Closes the free end of a slider's body and steadies the end of its ball screw. Datum: the body's end face, with y from the middle and z from the base.

- Body: 40 mm wide up to z 20, then 27 wide up to z 33. M2.5 threads at (y, z) (−16, 5) and (16, 15); 2 mm dowels at (±17, 10) stand out 2.8 mm.
- Screw: axis at y 0, z 21.7. Its bearing, 9 mm outside and 4 wide, starts 0.5 mm outside the datum and must be free to shift with heat.
- Rubber stop ring: 16 mm across, 3 thick, standing 2.5 mm into the body.
- Seal band: lies at z 32.8 under a clamp with two M2 screws, 3.3 mm out, y ±10; pull 20 N.
- M4 earth terminal at (16, 5).
- The body's base and sides are the user's datums.
- The bearing loads it only radially; the table can push on the stop ring with up to 68 N.
- Dry indoor air, 10,000 a year.

A die casting in A380 gives the stepped outline and the cored inside in one shot, and 10,000 a year pays for the die. It is 7 mm long with 2° of draft, and is painted.

The bearing's seat and the dowel holes are cut in one set-up, so the dowels alone put the bearing on the screw's axis. The seat ends 5 mm deep, which leaves the bearing 0.5 mm to float. A 0.5 mm recess round it centres the stop ring. A pocket is cored out below and beside the bearing's boss, down to a 2 mm floor. The two sides and the top stay solid, 7 mm thick, so shrinkage pores must be expected there, where the dowel holes and the threads are cut: the first castings are to be sawn through at these places before the die is passed.

The top is milled at z 32.8, level with the band's seat, so the clamp holds the band flat. Sides and underside lie 0.2 mm back from the body, so a painted casting never touches the user's datum faces. The screw heads sink 2.4 mm into the outer face.

The model, in CadQuery:

```python
"""End housing."""

import cadquery as cq

PITCH = {2: 0.4, 2.5: 0.45, 3: 0.5, 4: 0.7}
LEAD_IN = 0.3
DOWEL_D = 2
DOWEL_DEPTH = 3.2
DOWEL_SLIP = DOWEL_D + 0.015  # the reamed holes that slide onto the body's dowels
AXIS_Z = 21.7  # the screw's height
BODY_W = 40
LEDGE_Z, CHANNEL_W = 20, 27
SEAT_Z = 32.8
END_SCREWS = [(-16, 5), (16, 15)]  # y, z
EARTH = (16, 5)  # M4 earth terminal
END_DOWELS = [(-17, 10), (17, 10)]
BUMPER_REACH = 2.5  # the rubber stop ring (bumper) stands so far into the body
STOPPER_PITCH = 20
STOPPER_OUT = 3.3  # from the end of the body to the screws of the band's clamp (stopper)
STOPPER_THREAD = 5
BUMPER_D = 16
BUMPER_T = 3
BUMPER_SEAT = (BUMPER_D + 0.2, BUMPER_T - BUMPER_REACH)
FREE_BEARING = (4, 9, 4, 5.6)  # 684
FREE_SEAT = 5
STOCK = 0.5  # on the castings' machined faces
SET_BACK = 0.2  # the housing lies back from the body's base and side datums
HOUSING_W, HOUSING_Z, HOUSING_HOLE = BODY_W - 2 * SET_BACK, SET_BACK, 2.9
END_L, END_DRAFT = 7, 2
END_SINK = (5.3, 2.4)


def across(x, y=0, z=0):
    """The workplane square to the travel at x; a sketch on it counts in y and z."""
    return cq.Workplane("YZ", origin=(x, y, z))


def end_housing_casting():
    side, wall = HOUSING_W / 2, CHANNEL_W / 2
    top = SEAT_Z + 0.6
    outline = (
        cq.Sketch()
        .polygon([
            (side, HOUSING_Z), (side, LEDGE_Z), (wall, LEDGE_Z), (wall, top),
            (-wall, top), (-wall, LEDGE_Z), (-side, LEDGE_Z), (-side, HOUSING_Z),
            (side, HOUSING_Z),
        ])
        .vertices("not (<X or >X or >Y)").fillet(0.8).reset()
        .vertices(">Y").fillet(1.5).reset()
        .vertices("<X or >X").fillet(1.2).reset()
    )
    casting = (
        across(STOCK).placeSketch(outline).extrude(-END_L - STOCK, taper=END_DRAFT)
        .faces("<X").edges().fillet(0.7)
    )

    # cored out round the bearing's boss
    z0, z1 = 2.5, 22
    boss = across(-FREE_SEAT, 0, AXIS_Z).circle((BUMPER_D + 2.6) / 2).extrude(FREE_SEAT + STOCK, taper=4)
    pocket = (
        across(STOCK, 0, (z0 + z1) / 2)
        .placeSketch(cq.Sketch().rect(23, z1 - z0).vertices().fillet(1.5).reset())
        .extrude(-FREE_SEAT - STOCK, taper=4)
        .cut(boss)
        .faces("<X").edges().fillet(0.6)
    )

    bearing_core = (
        across(STOCK, 0, AXIS_Z).circle((FREE_BEARING[1] - 0.6) / 2).extrude(-FREE_SEAT - STOCK + 0.3, taper=4)
    )
    casting = casting.cut(pocket).cut(bearing_core)
    for y, z in END_SCREWS:
        casting = casting.cut(across(-END_L, y, z).circle((END_SINK[0] + 0.3) / 2).extrude(END_SINK[1], taper=5))
    return casting


machined = cq.Workplane(origin=(-2 * END_L, 0, 0)).box(2 * END_L, 2 * BODY_W, SEAT_Z, centered=(False, True, False))

# the seats of the bumper and the bearing, turned about the screw's axis
bumper_r, bumper_deep = BUMPER_SEAT[0] / 2, BUMPER_SEAT[1]
bearing_r = FREE_BEARING[1] / 2
seats = (
    cq.Workplane("XY", origin=(0, 0, AXIS_Z))
    .polyline([
        (0, 0),
        (0, bumper_r),
        (-bumper_deep, bumper_r),
        (-bumper_deep, bearing_r + LEAD_IN),
        (-bumper_deep - LEAD_IN, bearing_r),
        (-FREE_SEAT, bearing_r),
        (-FREE_SEAT, 0),
    ])
    .close()
    .revolve(360, (0, 0, 0), (1, 0, 0))
)

stopper_screws = [(0, side * STOPPER_PITCH / 2) for side in (-1, 1)]

housing = (
    end_housing_casting()
    .intersect(machined)
    .cut(seats)
    .copyWorkplane(across(0))
    .pushPoints(END_SCREWS).hole(HOUSING_HOLE)
    .pushPoints([EARTH]).cskHole(4, 4 + 2 * 0.2, 90)
    .pushPoints(END_DOWELS).cskHole(DOWEL_SLIP, DOWEL_SLIP + 2 * LEAD_IN, 90, DOWEL_DEPTH)
    # blind tapped holes, with their lead-in and the drilled end
    .copyWorkplane(cq.Workplane("XY", origin=(-STOPPER_OUT, 0, SEAT_Z)))
    .pushPoints(stopper_screws).cskHole(2, 2 + 2 * 0.2, 90, STOPPER_THREAD)
    .pushPoints(stopper_screws).hole(2 - PITCH[2], STOPPER_THREAD + 2 * PITCH[2])
)

result = housing
```
